In a wire feeder, a spring pushes a forked lever down and so presses the wire onto a driven roll. The small seat between spring and lever is yours.

Heights are from the lever's top face.
- Lever: aluminium, 6 mm thick at the fork, with a slot 8.4 mm wide.
- An M6 eye bolt stands in the slot. Its 14 mm eye begins 7 mm below the lever's top face.
- Spring: 10.5 mm outside and 7.7 inside, round the bolt, pressing with 67 N.

The seat slides on the bolt, by up to 1 mm down, as the lever moves. To open the feeder, the operator swings the bolt out of the fork, with spring and seat on it. There are two in each feeder, 3,000 a year.

Brass slides well on the steel thread and does not chew up the aluminium fork, so this is a small turned piece of C360 bar.

A flange 12 mm across and 2 mm thick carries the spring's 10.5 mm end. It laps the fork by 1.8 mm on each side of the slot, enough for 67 N.

Below it, a sleeve 8.2 mm across fills the slot with 0.1 mm to spare on each side. It centres the bolt and keeps its thread off the lever. The sleeve is 6 mm long, the full thickness of the fork. Its end then stays 1 mm above the bolt's eye, which is just the travel asked for.

The bore is 6.2 mm, free on the M6 bolt.

The part in CadQuery (millimetres):

```python
"""Spring cup."""

import cadquery as cq

LEVER_R = 9
PIVOT_Z = 105
BOLT_Z = 100
BOLT_D = 6
EYE_D = 14
CUP_Z, CUP_T, CUP_DROP = PIVOT_Z + LEVER_R - BOLT_Z, 2, 1
SLEEVE_D, RIM_D = 8.2, 12
SLEEVE_L = CUP_Z - CUP_DROP - EYE_D / 2

SPRING_CUP = (
    cq.Workplane("XY")
    .circle(RIM_D / 2)
    .extrude(CUP_T)
    .union(cq.Workplane("XY").circle(SLEEVE_D / 2).extrude(-SLEEVE_L))
    .faces(">Z")
    .workplane()
    .hole(BOLT_D + 0.2)
)

# outer corners chamfered, the inner one under the rim left sharp
result = (
    SPRING_CUP.edges("%CIRCLE")
    .filter(lambda e: abs(e.radius() - SLEEVE_D / 2) > 0.01 or e.Center().z < -0.01)
    .chamfer(0.2)
)
```
